This nut clamps a garden hose in its connector. The datum is the connector's stop ring, 27.2 mm across, with distances toward the hose.

- The connector has an M26 x 1.5 male thread over the first 4.5 mm.
- Twelve springy claws stand beyond it. Their humps, 12.8 to 13.2 mm out, lie at 11.2 mm radius when free. Tightening must press them in to about 9.8 mm radius, and then the nut must meet the stop ring.
- With the nut loose, its mouth 2.7 mm off the ring, the claws must be untouched.
- Hose up to 18 mm outside passes through.
- The hose pulls with about 60 N at 4.5 bar.
- Turned by wet hands, without tools, and reused every season in full sun.

200,000 are needed a year.

Pressing twelve claws inward pushes this ring outward, so it should be stiff. I choose ASA, shaped in a two-part mould. The M26 x 1.5 thread is cut in the cored bore.

ABS does not meet the need for full sun: sunlight turns it brittle, and this ring is stretched whenever it clamps. ASA is about as stiff, stands the sun and shrinks much like ABS. It costs more, but a nut takes only about 4 g.

An inner cone at 30° to the axis does the clamping. Over 2.7 mm of travel it closes by 2.7 × tan 30° = 1.56 mm. The first 0.1 mm is clearance to the free claws, so the humps move in by 1.46 mm, to 9.8 mm radius. That takes 1.8 turns, and then the mouth meets the stop ring, so the claws cannot be bent further.

The cone ends in an 18.5 mm hole, which lets an 18 mm hose through. The nut is 14.5 mm long, enough to reach past the humps.

Outside are 48 fine ribs for wet hands and a 31.4 mm rim at the mouth. The ribs lean in toward the hose end, so they draw out along the axis.

The part in CadQuery (millimetres):

```python
"""Hose nut, moulded in ASA, with Z from its mouth toward the hose; when tight, the mouth lies on the stop ring.

NUT_STOP and NUT_AT place the stop ring and the loose nut's mouth from the connector's far end, which takes the plug.
"""

from math import radians, tan
import cadquery as cq

NUT_D, NUT_PITCH, NUT_ANGLE, NUT_DEPTH, NUT_FLAT = 26, 1.5, 60, 0.85, 0.25  # M26 x 1.5
PLAY, DRAFT = 0.05, 0.01  # by which a thread's radius lies under or over its size; slope of a cored bore
NUT_STOP = 38.6
NUT_TURNS = 3
NUT_AT, NUT_H, NUT_RIM_R, NUT_RIM_H, NUT_R, NUT_END_R, NUT_HOLE_R, NUT_RIBS = 41.3, 14.5, 15.7, 1.8, 15.4, 14.6, 9.25, 48
NUT_LAND, CONE_ANGLE = 0.4, 30
CLAMP = NUT_AT - NUT_STOP
NUT_GROOVE = NUT_PITCH - CLAMP, NUT_TURNS + 1.5
bore_r = NUT_D / 2 - NUT_DEPTH + PLAY


def helical(section, lead, turns):
    """A section in the XZ plane, screwed right-handed about Z, half a turn to a solid."""
    path = cq.Workplane(obj=cq.Wire.makeHelix(lead, lead / 2, 10))
    half = section.sweep(path, isFrenet=True).val()
    return cq.Workplane().newObject(
        [half.moved(cq.Location((0, 0, k * lead / 2), (0, 0, 1), k * 180)) for k in range(round(2 * turns))]
    )


def groove(z, turns):
    """An inside thread, to be taken from a hole of bore_r."""
    tip_r, base_r = NUT_D / 2 + PLAY, bore_r - 0.08
    base = NUT_FLAT + 2 * tan(radians(NUT_ANGLE / 2)) * (tip_r - base_r)
    section = (
        cq.Workplane("XZ")
        .polyline([(base_r, z - base / 2), (tip_r, z - NUT_FLAT / 2), (tip_r, z + NUT_FLAT / 2), (base_r, z + base / 2)])
        .close()
    )
    return helical(section, NUT_PITCH, turns)


def flutes(count, d, start, end):
    """Round rods from (radius, height) start to end, evenly spaced about Z: grip ribs or grooves."""
    a, b = cq.Vector(start[0], 0, start[1]), cq.Vector(end[0], 0, end[1])
    rod = cq.Workplane(cq.Plane(origin=a, xDir=(0, 1, 0), normal=b - a)).circle(d / 2).extrude((b - a).Length).val()
    return cq.Workplane().polarArray(0, 180 / count, 360, count).eachpoint(lambda loc: rod.moved(loc))


threaded = True

cone = NUT_H - NUT_LAND - (bore_r - NUT_HOLE_R) / tan(radians(CONE_ANGLE))
nut = (
    cq.Workplane("XZ")
    .polyline([
        (NUT_RIM_R, 0),
        (NUT_RIM_R - 0.05, NUT_RIM_H),
        (NUT_R - 0.6, NUT_RIM_H + 0.3),
        (NUT_END_R - 0.15, NUT_H),
        (NUT_HOLE_R, NUT_H),
        (NUT_HOLE_R, NUT_H - NUT_LAND),
        # the drafted hole for the inside thread, from its floor to its chamfered mouth
        (bore_r, cone),
        (bore_r + DRAFT * cone, NUT_DEPTH),
        (NUT_D / 2 + 0.15, 0),
    ])
    .close()
    .revolve(360, (0, 0, 0), (0, 1, 0))
)
# the rim's upper edge, then the outer edge of the end
nut = nut.edges(cq.selectors.RadiusNthSelector(-2)).fillet(0.5)
nut = nut.faces(">Z").edges(cq.selectors.RadiusNthSelector(-1)).fillet(2.2)

nut = nut.union(flutes(NUT_RIBS, 1.3, (NUT_R - 0.65, NUT_RIM_H - 0.5), (NUT_END_R - 0.55, NUT_H - 2.3)))
if threaded:
    nut = nut.cut(groove(*NUT_GROOVE))

result = nut
```
